A control desk in a sawmill needs a front door panel that keeps dust from its electrics.

Datum: centre of the door, on its outer face.
- The desk is 1,200 mm wide. Between its floor plate and its lid are 740 mm of height. The door closes in front of the frame on a foam strip 15 mm wide, which runs round its edge.
- A stiffening frame, 1,060 x 660 mm outside, is welded behind, centred.
- Right: two hinges at 200 mm above and below the datum. Each has two M5 screws, 16 mm above and below its middle, 551 mm from the datum.
- Left: two locks for 22 mm holes, 555 mm from the datum, at the same heights as the hinges.
- Inside: an M6 earth stud is welded to the panel, 470 mm to the right of the datum and 265 mm below it. Its wire earths the door, since the desk holds 400 V gear.
- The door is opened by hand to 120 degrees.
- 12 a year.

The welded frame gives stiffness, so the panel itself can be thin: one flat DC01 sheet of 2 mm, weighing about 14 kg. It needs no folded rim, and the foam has a flat face to stick to.

It measures 1,196 x 738 mm. That leaves 2 mm at each side of the desk and 1 mm above and below, so its edges stay within the desk's sides and do not cover the lid.

All fittings that need a hole sit in the strip between the frame, which ends at 530 mm, and the foam, which begins about 581 mm from the middle. The 22.5 mm lock holes reach from 544 to 566 mm, so they cut neither. The hinges' four 5.5 mm holes lie in the same strip on the other side. The earth stud is welded on within the frame and needs no hole. Dust that passes a fitting's hole would get in, so each hole is filled by its lock or screw.

Outline and holes are laser cut. The corners have a 2 mm radius and the edges are broken, since hands pull on them.

The part in OpenSCAD (millimetres):

```openscad
// Desk door.

$fn = 96;

CLEAR_5 = 5.5;
EDGE_BREAK = 0.5;  // on cut edges that a hand meets
EPS = 0.01;

DESK_W = 1200;
DESK_T = 2;
DOOR_W = 1196;
DOOR_H = 738;
DOOR_FITTING_ZS = [-200, 200];
HINGE_R = 6;
HINGE_REACH = 55;
HINGE_HOLE_ZS = [-16, 16];
LOCK_Y = -555;
BUTTON_D = 22;

HINGE_PIN_Y = DESK_W / 2 + HINGE_R;


// A sheet from x = 0 to x = -t, with round corners and both edges of its rim broken.
module sheet(w, h, t, r) {
    hull()
        for (y = [-1, 1] * (w / 2 - r), z = [-1, 1] * (h / 2 - r))
            translate([0, y, z])
                rotate([0, -90, 0]) {
                    cylinder(r = r - EDGE_BREAK, h = t);
                    translate([0, 0, EDGE_BREAK])
                        cylinder(r = r, h = t - 2 * EDGE_BREAK);
                }
}

// A cutter through the sheet at y, z.
module hole(d, y, z) {
    translate([EPS, y, z])
        rotate([0, -90, 0])
            cylinder(d = d, h = DESK_T + 2 * EPS);
}

module door() {
    difference() {
        sheet(DOOR_W, DOOR_H, DESK_T, DESK_T);
        for (z = DOOR_FITTING_ZS) {
            for (dz = HINGE_HOLE_ZS)
                hole(CLEAR_5, HINGE_PIN_Y - HINGE_REACH, z + dz);
            hole(BUTTON_D + 0.5, LOCK_Y, z);
        }
    }
}

door();
```
